When the hood of a small milling machine is shut, a 6 mm gap remains between the lower edge of each side window and the plastic deck below it, and this part keeps flying chips from that gap. It stands on the deck, which falls outward by 1 degree, inside the window's inner face; the window swings up and down in its own plane, the gap is 267 mm long, its front 53 mm above a separate front cover, and the deck behind that cover is free for about 215 mm, and a metal strip on the window begins 36 mm above the deck. It carries no load but chips and the wipe of a cloth, and the works needs 400 a year, two for each machine.

A low fence along the gap is enough, so I take a length of stock 6063 angle, 25 x 15 x 1.5 mm, and saw it to 263 mm. It needs no tool and no bending.

A plain piece of 198 mm would clear all its neighbours, but it would leave 56 mm of the gap open at the front and 13 mm at the back, and chips could fly out there. So the angle runs on at both ends, with two cuts. At the front the flat leg is sawn away over 52 mm, to keep off the front cover and the hood's magnet, and the upright leg runs on alone, 0.1 to 1 mm above the cover. At the back the top 5 mm of the upright leg are sawn away over 13 mm, to pass under the gas spring's foot. The last 4 mm at the front stay open, to clear the block that holds the magnet. Both ends get both cuts, so one angle fits both sides of the machine, and all 400 a year are alike.

The 25 mm leg stands upright. It covers the 6 mm gap and a further 19 mm of window, or 14 mm at its cut ends, so a chip can't fly straight out over it, and its top stays 11 mm below the strip on the window. It stands 4 mm inside the window's inner face, enough for a window that moves in its own plane.

The 15 mm leg lies on the deck, pointing inward, and is bonded there. That gives a bond area of 15 x 159 mm for a part that carries nothing, and leaves no holes in the deck for chips to fall through. The upright leg is free over the last 52 mm at each end; a cloth that pushes there with 10 N bends it by 1 to 2 mm, and it springs back. The angle is powder-coated, with the bonding face masked.

The model, in OpenSCAD:

```openscad
// Sill. An angle on the deck that keeps chips from the gap under the window.
//
// Drawn on end: y is up, x points inward from the face toward the window, and z = 0 is the middle of its length.

$fn = 96;

SHEET = 1.5;
SILL_H = 25;
SILL_SPAN = [-230, 33];
FLAT_CUT = 52;  // keeps the flat leg off the front cover and the hood's magnet
TOP_CUT = [13, 5];  // length and depth; lets the upright leg pass under the gas spring's foot

half = (SILL_SPAN[1] - SILL_SPAN[0]) / 2;

module section() {
    polygon([[0, 0], [15, 0], [15, SHEET], [SHEET, SHEET], [SHEET, SILL_H], [0, SILL_H]]);
}

difference() {
    linear_extrude(height = 2 * half, center = true)
        section();
    for (end = [-half, half]) {  // both ends alike, so that one angle fits both sides of the machine
        translate([SHEET, -SHEET, end - FLAT_CUT])
            cube([15, 3 * SHEET, 2 * FLAT_CUT]);
        translate([0, SILL_H, end])
            cube([4 * SHEET, 2 * TOP_CUT[1], 2 * TOP_CUT[0]], center = true);
    }
}
```
